- Collar at the root of a robot's welding torch. It surrounds the torch's insulated core and holds the front end of a rubber boot.
- Datum: the robot's tool face, z toward the torch.
- Core: insulating laminate, 29.9 mm across from z = 54 to 88, then a 54 mm shoulder. Its wall is 4.9 mm thick, and the metal inside is live with welding current.
- Boot: 48 mm inside at its free end, which reaches z = 62.
- A collision mount ends at z = 38. The torch, with this collar, can tip 4.5° against it.
- A sensor's hood stands 36 mm from the axis on one side.
- It must stay free of welding current, and must not work loose in robot moves.
- Spatter and warmth from the torch.
- 400 a year.

The collar must be light, as it hangs at the end of the arm, and stout enough for threads. I turn it from 6061-T6.

Its 30 mm bore slides on the laminate up to the shoulder. The main part is 58 mm across and 26 mm long, which leaves 7 mm to the sensor's hood. Behind it, an 8 mm spigot of 50.6 mm stretches the boot's 48 mm end, so the boot holds without a clip. The spigot starts 16 mm from the mount, and a 4.5° tip moves its edge by less than 4 mm.

Two M6 threads, 12 mm apart in a row, go through the 14 mm wall for set screws 12 mm long. These press on the laminate and end there, so no metal reaches the live core. Medium thread locker keeps them from turning out in robot moves, as the laminate gives a little under them. Their outer ends lie 2 mm below the surface.

CAD program (FreeCAD, mm):

```python
"""Torch body."""

import FreeCAD as App
import Part
from FreeCAD import Vector

X = Vector(1, 0, 0)
CHAMFER = 1

BODY_Z = (62, 88)
BUSH_D = 30  # the bore; the laminate in it keeps the collar off the live metal
SPIGOT_D, SPIGOT_LENGTH = 50.6, 8
BODY_D = 58
BODY_SCREWS = [Vector(BUSH_D / 2, 0, z) for z in (69, 81)]
SCREW_D = 6

bottom = Vector(0, 0, BODY_Z[0] - SPIGOT_LENGTH)
spigot = Part.makeCylinder(SPIGOT_D / 2, SPIGOT_LENGTH, bottom)
body = Part.makeCylinder(BODY_D / 2, BODY_Z[1] - BODY_Z[0], Vector(0, 0, BODY_Z[0]))
bore = Part.makeCylinder(BUSH_D / 2, BODY_Z[1] - bottom.z, bottom)
piece = spigot.fuse(body).cut(bore).removeSplitter()

# a lead-in chamfer on each square edge, but not in the corner under the shoulder
square_edges = [
    e for e in piece.Edges
    if isinstance(e.Curve, Part.Circle)
    and not (abs(e.Curve.Radius - SPIGOT_D / 2) < 0.01 and abs(e.Curve.Center.z - BODY_Z[0]) < 0.01)
]
piece = piece.makeChamfer(CHAMFER, square_edges)

# the tapped holes run from the outside into the bore
screws = [Part.makeCylinder(SCREW_D / 2, 16, p - X, X) for p in BODY_SCREWS]
result = piece.cut(screws)
Part.show(result)
```
